An aircraft of 50 N, with payload, stands on two arches, front and rear. This is the top member of an arch: it joins two legs to the hub and carries one end of the battery tray.

Distances are from the centre line, and heights along the arch's plane from the skids' axis. All holes are for M3.
- Legs, flat against the inner face: bolts at (±72, 332) and (±100, 343).
- Hub brackets, inner face: (±45, 374).
- Tray hanger, inner face: (±16, 332) and (0, 365).

The hub's underside is at height 389. The skids are 287 from the centre line. On the ground, one rotor may pull 21 N upward at 450 mm from the hub's centre, which also bends the arches out of their plane; that is already enough to tip the aircraft, so count on no more. Dry outdoor use. 200 a year, at low cost and without tooling.

All the neighbours meet one flat face, so a flat plate will do, routed from 2 mm phenolic laminate at low cost. It is about 255 mm wide and 59 mm high, from height 324 to 383, which keeps it 6 mm below the hub.

When the aircraft stands still, each skid end pushes up 12.5 N. At the bracket that makes 12.5 x (287 − 45) = 3,000 N mm, and only about 3 MPa in so deep a section. This leaves room for two long windows that save weight. Between them stays a 12 mm strip, with the hanger's top screw just above it. Below them stay 22.5 mm for the hanger's lower screws.

Out of its plane the plate is weak. With one rotor at full thrust on the ground I estimate 47 MPa, close to the laminate's 50 or so. That must be tested, and a stronger sheet of the same thickness is the remedy.

The model, in build123d:

```python
"""Crossbar."""

from build123d import *

PLATE = 2
HOLE = 3.2
ARCH_OUTER = [(296.5, 3), (241, 140), (106, 351)]
ARCH_INNER = [(277.5, -3), (181, 181), (62, 331)]
ARCH_SHOULDER, ARCH_TOP, ARCH_TOE = [(84, 370), (37, 383)], 383, (290, -9.5)
CROSSBAR_BOTTOM = 324
WINDOW_EYE, WINDOW_EYE_R, WINDOW_TIP, WINDOW_TIP_R = (13.5, 354), 7.5, (56.5, 350), 3.5
WINDOW_CROWN, WINDOW_END = (36, 360), 70
LEG_BOLTS = [(72, 332), (100, 343)]
BRACKET_SCREW, HANGER_TOP_SCREW, HANGER_SCREW = (45, 374), 365, (16, 332)


def arch_sketch():
    """The right half of an arch, which crossbar and leg share."""
    with BuildSketch() as arch:
        with BuildLine():
            ThreePointArc(*ARCH_INNER)
            ThreePointArc(ARCH_INNER[0], ARCH_TOE, ARCH_OUTER[0])
            ThreePointArc(*ARCH_OUTER)
            ThreePointArc(ARCH_OUTER[-1], *ARCH_SHOULDER)
            Polyline(ARCH_SHOULDER[-1], (0, ARCH_TOP), (0, ARCH_INNER[-1][1]), ARCH_INNER[-1])
        make_face()
        with Locations(*LEG_BOLTS):
            Circle(HOLE / 2, mode=Mode.SUBTRACT)
    return arch.sketch


arch = arch_sketch()
with BuildPart() as bar:
    with BuildSketch():
        add(arch)
        split(bisect_by=Plane.ZX.offset(CROSSBAR_BOTTOM))
        with Locations((0, CROSSBAR_BOTTOM)):
            Rectangle(LEG_BOLTS[0][0] - 3, 10, align=Align.MIN)
        with BuildLine():
            eye = CenterArc(WINDOW_EYE, WINDOW_EYE_R, 90, 180)
            tip = CenterArc(WINDOW_TIP, WINDOW_TIP_R, -90, 90 + WINDOW_END)
            Line(eye @ 1, tip @ 0)
            ThreePointArc(tip @ 1, WINDOW_CROWN, eye @ 0)
        make_face(mode=Mode.SUBTRACT)
        with Locations(BRACKET_SCREW, HANGER_SCREW):
            Circle(HOLE / 2, mode=Mode.SUBTRACT)
        mirror(about=Plane.YZ)
        with Locations((0, HANGER_TOP_SCREW)):
            Circle(HOLE / 2, mode=Mode.SUBTRACT)
    extrude(amount=PLATE, dir=(0, 0, 1))

result = bar.part
```
